Seal a round 6.5 mm cable where it passes through the front wall of a plastic cap on a servo motor.

Heights are from the cap's foot, distances inward from the front of that foot.

- Opening: 8 mm wide at cable height, round on top, centred 5.8 mm up; open at the foot, its sides spreading by 2° each toward it.
- Wall: 2 mm thick, leaning inward by 4°; its lowest 1.1 mm is only a 0.8 mm skirt in front of the gasket.
- A gasket with a rounded top passes below, 1.4 mm high when free and 1.1 mm when squeezed.
- A bulkhead stands 4.1 mm inward. A separate clamp takes the cable's pull.
- The cap is lowered over cable and seal together.
- IP67, oil splash, up to 100 °C. Yearly need: 30,000.

The opening has no bottom edge, so the seal is an arched plug that the cap slides down over. NBR withstands the oil, and pressing in a mould along the cable's bore gives the whole shape.

The plug is 8.3 mm wide at cable height and its bore is 6.2 mm. That makes 1.05 mm of rubber for a 0.75 mm space beside the cable: a squeeze of 29%. Its sides spread toward the foot like the opening's, so the cap wedges onto it as it comes down. The flat foot lies 1.1 mm up, on the gasket.

Behind the wall a flange 9.2 mm wide and 1.4 mm thick keeps the plug from being drawn out. It starts 2.7 mm inward: 2 mm for the wall and 0.7 mm for its lean over 10 mm of height. It ends at 4.1 mm, against the bulkhead, so the plug cannot slip inward either.

The part in CadQuery (millimetres):

```python
"""Power grommet. Fills the doorway in the cap's nose and closes on the cable; its flange lies behind the wall.

z is up from the cap's foot and y runs inward; the origin is the middle of that foot, and its front lies at y = -15.
"""

import math
import cadquery as cq

CAP_WALL = 2
GASKET_ROOM = 1.1
POWER_L = 30
POWER_SLOT_W, POWER_CABLE_UP, POWER_CABLE_D = 8, 5.8, 6.5
GRIP, GROMMET_LIP, GROMMET_FLANGE = 0.3, 0.6, 1.4  # rubber's oversize, and the flange behind the wall
NECK = CAP_WALL + 0.7


def slope(angle):
    return math.tan(math.radians(angle))


def arch(x, y, up, width, foot):
    """A doorway in the plane across y: round about the cable, with sides that lean in from its foot."""
    lean = (up - foot) * slope(2)
    return (
        cq.Workplane("XZ", origin=(x, y, 0))
        .moveTo(width / 2, up)
        .threePointArc((0, up + width / 2), (-width / 2, up))
        .lineTo(-width / 2 - lean, foot)
        .lineTo(width / 2 + lean, foot)
        .close()
    )


x, y, up, width = 0, -POWER_L / 2, POWER_CABLE_UP, POWER_SLOT_W
neck = arch(x, y + 0.6, up, width + GRIP, GASKET_ROOM).extrude(0.6 - NECK)
flange = arch(x, y + NECK, up, width + 2 * GROMMET_LIP, GASKET_ROOM).extrude(-GROMMET_FLANGE)
cable = cq.Workplane("XZ", origin=(x, y, up)).circle((POWER_CABLE_D - GRIP) / 2).extrude(-POWER_L / 2)

result = neck.union(flange).cut(cable)
```
